Hold a small loudspeaker in its seat inside a toy, so that it neither buzzes nor jumps out when the toy is dropped. The speaker weighs 6 g, and its frame lies in a moulded ring 4 mm deep. Only the flat back of its magnet, 14 mm across, may be pressed.

Two posts with 2.15 mm pilots stand 20.5 mm either side of the speaker's axis. Their tops are 0.7 mm higher than the magnet's back. A circuit board lies 6.3 mm above the post tops, and wire clips begin 25.5 mm from the axis on both sides.

Heights vary by a tenth or two from one speaker to the next, and the hold must not depend on it. Indoor use, 100,000 a year.

A springy bridge takes up the variation that a stiff one would not. This one is moulded in ABS, 1.5 mm thick, and screwed to both posts through 2.8 mm holes.

In the middle an 8 mm pad hangs down 1 mm. The magnet is only 0.7 below the posts, so the bridge bows by 0.3 mm when the screws are tight. Over the 41 mm between the screws that gives about 2 N if the ends can tilt and 7 N if they cannot. The speaker weighs 0.06 N, so it stays seated through shocks of about 30 g, or 10 g if the speaker is 0.2 mm low. ABS that is kept bent can lose half its force over the years, which leaves 15 g and 5 g.

A drop on a hard floor is worse, some 200 g, and then the speaker does lift. A steady 200 g would make it push with 12 N, but the shock lasts a few milliseconds, about as long as the speaker takes to swing on the bridge, and the push can then reach 1.8 times that, or 21 N. This bows the bridge by 3.3 mm if the ends can tilt and less if they cannot. The speaker lifts 3 mm and the ring is 4 mm deep, so the speaker falls back into its seat. The ABS is stressed to about 41 MPa, and it yields at about 40, so the bridge may stay bent and press less. The 200 g is an estimate: drop the toy on the side that the magnet faces, and check that the bridge has not stayed bent. If it has, make the plate 2 mm thick, which brings the stress down to about 23 MPa and still clears the board.

The plate is 14 mm wide over the magnet and tapers toward the ends, where less bending strength is needed. It is 49 mm long and keeps 1 mm from the wire clips. With 2.6 mm screw heads on top it still clears the board.

The part in CadQuery (millimetres):

```python
"""Speaker clamp. A bridge, screwed down at both ends, whose pad presses on the speaker's magnet."""

import math
import cadquery as cq

SIDES = (-1, 1)
THIN = 1.5
SCREW_HOLE = 2.8
CLAMP_REACH = 20.5
CLAMP_W = 14
CLAMP_PAD = 1


def tan(degrees):
    return math.tan(math.radians(degrees))


def flipped(points, side):
    return [(side * u, v) for u, v in points]


end = [(CLAMP_REACH - 5, CLAMP_W / 2), (CLAMP_REACH + 4, 3.5), (CLAMP_REACH + 4, -3.5), (CLAMP_REACH - 5, -CLAMP_W / 2)]
plate = (
    cq.Workplane("XY")
    .polyline(end[::-1] + flipped(end, -1))
    .close()
    .extrude(THIN)
    .edges("|Z")
    .fillet(2)
    .faces(">Z")
    .workplane(origin=(0, 0, THIN))
    .pushPoints([(s * CLAMP_REACH, 0) for s in SIDES])
    .hole(SCREW_HOLE)
)
pad = cq.Solid.makeCone(4, 4 - CLAMP_PAD * tan(5), CLAMP_PAD, cq.Vector(0, 0, 0), cq.Vector(0, 0, -1))

result = plate.union(cq.Workplane(obj=pad))
```
